The heater controls of a bench robot sit in a sheet-steel box whose left side is open for service. Design the lid; 300 a year.

- Opening between the walls: 357 high, 132 deep. Walls are 1.5 thick. The lid should end flush with their rim.
- Screws: M3, through the box's top and bottom walls, 10 in from the rim, 30 and 105 behind the box's front face.
- An M4 earth stud, 105 behind the front face and 200 above the box's underside.
- Mains inside: no finger may enter. Relays and controllers give off a few watts that should leave without a fan.
- Hands touch the lid. It is too long for our tumbler, which stops at 300.

A flat sheet has nothing for the screws to hold, so both ends bend inward by 16 mm and lie inside the box's top and bottom walls. Each end has two pressed-in M3 nuts, because 1.5 mm steel is too thin to tap. The lid is laser-cut from DC01, bent and powder-coated, with the earth stud's seat kept bare.

Between the side walls it is 131.2 mm wide, which leaves 0.4 mm on each side. Over the bends it measures 356.2 mm, which leaves 0.4 mm at each end for the coat. At some 0.08 mm a face, powder would make a lid of the full 357 mm 357.16 mm long, and the paint on the box's walls narrows the opening as well, so it wouldn't go in. This one is 356.36 mm long when coated, and the same coat on the walls leaves an opening of 356.84 mm. Of the 0.48 mm between them the brake may use 0.3 mm, so it must hold the length within that. The screws then draw the bent ends and the walls together.

Ten slots, 70 x 3 mm, let the heat out: five low and five high, so warm air rises through the box. Their 3 mm width keeps fingers out. The router breaks the outer edges and slots by 0.3 mm, since the tumbler can't take the lid.

The model, in CadQuery:

```python
"""Box lid."""

import cadquery as cq

CLEARANCE = {3: 3.4, 4: 4.5, 5: 5.5, 6: 6.6, 8: 9}  # ISO 273 medium
SHEET = 1.5
CLINCH_HOLE = 4.2  # self-clinching nut M3
EDGE_BREAK = 0.3  # on cut edges that a hand meets, where the piece is too long to be tumbled
BOX_H = 360
BOX_D = 135
BOX_LID_IN, BOX_LID_SCREW_YS, BOX_LID_EARTH = 10, (30, 105), (105, 200)

edge = SHEET + 0.4  # clear of the box's walls all round, so that the coat has room
width, length, height = BOX_D - 2 * edge, BOX_H - 2 * edge, 16

# A sheet with a square bend and a leg at each end
inside = (
    cq.Workplane("XY", origin=(SHEET, edge, edge + SHEET))
    .box(height, width, length - 2 * SHEET, centered=False)
    .edges("|Y and <X")
    .fillet(SHEET)
)
lid = (
    cq.Workplane("XY", origin=(0, edge, edge))
    .box(height, width, length, centered=False)
    .edges("|Y and <X")
    .fillet(2 * SHEET)
    .cut(inside)
)

# Clinch nut holes, through both legs
lid = lid.cut(
    cq.Workplane("XY")
    .pushPoints([(BOX_LID_IN, y) for y in BOX_LID_SCREW_YS])
    .circle(CLINCH_HOLE / 2)
    .extrude(BOX_H)
)

# Vents, with their outer rims broken
lid = (
    lid.copyWorkplane(cq.Workplane("YZ"))
    .pushPoints([(BOX_D / 2, z) for z in (*range(40, 81, 10), *range(280, 321, 10))])
    .slot2D(70, 3)
    .cutBlind(SHEET)
)
lid = (
    lid.faces("<X")
    .edges(cq.selectors.BoxSelector((-1, edge + 1, 10), (1, BOX_D - edge - 1, BOX_H - 10)))
    .chamfer(EDGE_BREAK)
)

# Long outer edges
for y, inward in ((edge, EDGE_BREAK), (BOX_D - edge, -EDGE_BREAK)):
    lid = lid.cut(
        cq.Workplane("XY")
        .polyline([(0, y), (EDGE_BREAK, y), (0, y + inward)])
        .close()
        .extrude(BOX_H)
    )

# Earth screw
lid = (
    lid.copyWorkplane(cq.Workplane("YZ"))
    .pushPoints([BOX_LID_EARTH])
    .circle(CLEARANCE[4] / 2)
    .cutBlind(SHEET)
)

result = lid
```
